Our valve bolts between a process chamber and a pump, both with ISO-F 160 flanges: 225 mm outside, eight M10 screws on a 200 mm circle, 22.5° off the axes. The screws come from the neighbour's side into this part. Its centring ring needs a 153 mm bore.

One design must serve both ports, so we need 600 a year. The connecting face lies 40 mm from the valve's mid-plane. The body's 304 wall lies between 19.05 and 23.81 mm from it, and its hole will be cut to suit.

On the chamber side the gate closes against this part, level with the wall's inner face. The gate carries an O-ring of 3.53 mm cord, its groove centred on a 162 mm circle, which presses with 2 kN. Nothing may stand inside the wall's inner face, where the gate slides.

Leakage of the shut valve must stay below 1e-9 mbar l/s of helium. The body sees 1e-8 mbar and 150 °C.

Making the gate's seat part of the flange saves a separate seat and its joint. A 176 mm spigot passes through the wall and ends flush with its inner face. With the bore's edges broken to 154 mm, a flat ring 11 mm wide is left. The O-ring lies on it with about 5 mm between the cord and the weld at the spigot's edge.

The part is turned from 304 and welded to the wall on the inside, so no crevice opens to the vacuum. Both end faces are finished after the body is brazed, because heat would spoil their flatness.

Outside the wall the flange is 16.19 mm thick, which brings its face to 40 mm. The M10 threads are 11.5 mm deep in holes drilled to 13.8 mm at full width, with 2.4 mm of metal behind. The point of a common 118° drill reaches 2.6 mm further and would break through, so the holes need a 140° drill, whose point takes 1.5 mm and leaves 0.8 mm. Small countersinks lead the screws in. Next to the wall the rim steps down to 221 mm, and a fine groove runs round it.

The part in FreeCAD (millimetres):

```python
"""Port flange. z = 0 is the wall's outer face, 23.81 mm from the valve's mid-plane, and z points out to the connecting face. The spigot ends flush with the wall's inner face; on the chamber side its end is the gate's seat. Both faces are finished after brazing."""

import FreeCAD as App
import Part
from FreeCAD import Vector

WALL = 4.76
GAP = 38.1
OUTER = GAP / 2 + WALL
FACE_TO_FACE, PORT_D, BORE, PORT_PCD, PORT_THREAD = 80, 225, 153, 200, 11.5
PORT_T, PORT_NECK, PORT_STEP, PORT_SEAM, PORT_SPIGOT = FACE_TO_FACE / 2 - OUTER, 221, 4, 7.5, 176
CORE = {3: 2.5, 4: 3.3, 5: 4.2, 6: 5, 8: 6.8, 10: 8.5}
Z = Vector(0, 0, 1)


def section(outside, inside):
    """The half section of a turned piece."""
    points = [Vector(d / 2, 0, z) for d, z in outside + inside[::-1]]
    return Part.Face(Part.makePolygon(points + points[:1]))


def bore(d, depth):
    return Part.makeCylinder(d / 2, depth, Vector(0, 0, -depth))


def tapped(d, thread, drilled):
    return bore(d, thread).fuse(bore(CORE[d], drilled))


def bolt_circle(pcd, count):
    return [App.Placement(Vector(), App.Rotation(Z, (i + 0.5) * 360 / count)).multVec(Vector(pcd / 2, 0, 0))
            for i in range(count)]


PORT_OUTSIDE = [(PORT_SPIGOT, -WALL), (PORT_SPIGOT, 0), (PORT_NECK, 0), (PORT_NECK, PORT_STEP), (PORT_D - 1, PORT_STEP),
                (PORT_D, PORT_STEP + 0.5), (PORT_D, PORT_T - 0.5), (PORT_D - 1, PORT_T)]
PORT_INSIDE = [(BORE + 1, -WALL), (BORE, 0.5 - WALL), (BORE, PORT_T - 0.5), (BORE + 1, PORT_T)]
PORT_GROOVE = (PORT_D - 1, PORT_SEAM, 0.7)


def groove(root, z, width, mouth):
    """The section of a square groove, between two diameters."""
    return section([(max(root, mouth), z + i * width / 2) for i in (-1, 1)], [(min(root, mouth), z + i * width / 2) for i in (-1, 1)])


part = section(PORT_OUTSIDE, PORT_INSIDE).revolve(Vector(), Z, 360)
part = part.cut(groove(*PORT_GROOVE, PORT_D).revolve(Vector(), Z, 360))

hole = tapped(10, PORT_THREAD, PORT_THREAD + 2.3)
hole = hole.fuse(Part.makeCone(5, 5.5, 0.5, Vector(0, 0, -0.5))).removeSplitter()
for p in bolt_circle(PORT_PCD, 8):
    part = part.cut(hole.translated(p + Vector(0, 0, PORT_T)))

result = part.removeSplitter()
Part.show(result)
```
